- Job: one of two plates that hold an end of a steering cylinder on an underground loader. The cylinder folds the machine's frame.
- Datum: the pin's axis. The frame wall it is welded to lies 180 mm away.
- Pin: 70 mm, upright. The cylinder's eye is 70 mm wide and sits in a 72 mm gap between the two lugs.
- The pin's head is a 136 mm flange that lies on the upper lug, held by three M12 bolts on a 108 mm circle. They reach 19 mm into the lug.
- Load: the cylinder pushes with 363 kN or pulls with 271 kN, shared by two lugs, up to 41° off the line from wall to pin.
- Both pin holes must line up after welding.
- Wet and dirty; the pin is greased.
- 480 a year.

Each lug takes half of 363 kN, or 182 kN, and the sideways pull decides its shape. At 41° it bends the root with 182 x sin 41° x 0.18 m = 21 kN m. A root 170 mm wide in 50.8 mm plate sees about 88 MPa from that and 16 MPa of direct pull, well inside S355. So the sides run straight and parallel from the wall into an 85 mm radius round the eye, which also covers the 136 mm flange.

The blank is flame cut with the hole undersize. The eye is bored to 70.3 mm after welding, in line with its fellow, because weld shrinkage would tilt a finished hole. The three M12 threads are cut in the flat blank before welding, 24 mm deep for the 19 mm the bolts reach, because the lower lug's end up in the 72 mm gap, where no drill or tap gets in. The bore is then centred on the upper lug's threads to within 0.5 mm, as the flange's 13.5 mm holes leave the bolts 0.75 mm each way. Upper and lower lugs are the same piece, so the lower one has threads it doesn't use; one drawing is worth that.

The model, in build123d:

```python
"""Steering lug."""

import math
from build123d import *

FORE = (1, 0, 0)
UP = (0, 0, 1)


def level(z, x=0, y=0):
    return Plane((x, y, z), FORE, UP)


def circle_of(count, diameter, start=0):
    return [(diameter / 2 * math.cos(a := math.radians(start + 360 * k / count)), diameter / 2 * math.sin(a)) for k in range(count)]


T51 = 50.8
PITCH = {3: 0.5, 4: 0.7, 12: 1.75, 14: 2, 16: 2, 20: 2.5, 24: 3}
PIN_PLAY = 0.3
STEER_PIN_D = 70
LUG_REACH = 180
LUG_R = 85
STEER_BOLTS, LUG_THREAD, LUG = circle_of(3, 108), 24, [(-LUG_REACH, -LUG_R), (0, 0, LUG_R), (-LUG_REACH, LUG_R)]


def outline(points):
    """A polygon; a third number rounds that corner."""
    with BuildSketch() as sketch:
        Polygon(*[p[:2] for p in points], align=None)
        for x, y, r in (p for p in points if len(p) > 2 and p[2]):
            fillet(sketch.vertices().sort_by_distance((x, y, 0))[0], r)
    return sketch.sketch


def belt(*circles):
    """The outline stretched anticlockwise round circles (x, y, r) and corners (x, y)."""
    centres, radii = [Vector(c[:2]) for c in circles], [c[2] if len(c) > 2 else 0 for c in circles]
    angles = []
    for k in range(len(circles)):
        step = centres[k] - centres[k - 1]
        angles.append(math.atan2(step.Y, step.X) - math.acos((radii[k - 1] - radii[k]) / step.length))
    on = lambda k, a: centres[k] + Vector(math.cos(a), math.sin(a)) * radii[k]
    with BuildSketch() as sketch:
        with BuildLine():
            for k, (a, b) in enumerate(zip(angles, angles[1:] + angles[:1])):
                Line(on(k - 1, a), on(k, a))
                if radii[k]:
                    ThreePointArc(on(k, a), on(k, a + (b - a) % math.tau / 2), on(k, b))
        make_face()
    return sketch.sketch


def plate(thickness, shape, holes=(), windows=()):
    """A flat plate: its outline, holes as (diameter, places), and windows as outlines."""
    with BuildPart() as part:
        with BuildSketch():
            add(outline(shape) if isinstance(shape, list) else shape)
            for diameter, places in holes:
                with Locations(*places):
                    Circle(diameter / 2, mode=Mode.SUBTRACT)
            for window in windows:
                add(outline(window), mode=Mode.SUBTRACT)
        extrude(amount=thickness, dir=UP)
    return part.part


def turned(profile):
    """A piece revolved about z from its (radius, z) profile."""
    with BuildPart() as part:
        with BuildSketch(Plane.XZ):
            add(outline(profile))
        revolve(axis=Axis.Z)
    return part.part


def tap(plane, places, size, depth):
    """Blind threads into the plane's back, drilled three pitches deeper."""
    core, bottom = (size - PITCH[size]) / 2, -depth - 3 * PITCH[size]
    hole = turned([(0, 0), (size / 2, 0), (size / 2, -depth), (core, -depth), (core, bottom), (0, bottom - 0.6 * core)])
    add([plane.location * Pos(*p) * hole for p in places], mode=Mode.SUBTRACT)


with BuildPart() as part:
    add(plate(T51, belt(*LUG), [(STEER_PIN_D + PIN_PLAY, [(0, 0)])]))
    tap(level(T51), STEER_BOLTS, 12, LUG_THREAD)

result = part.part
```
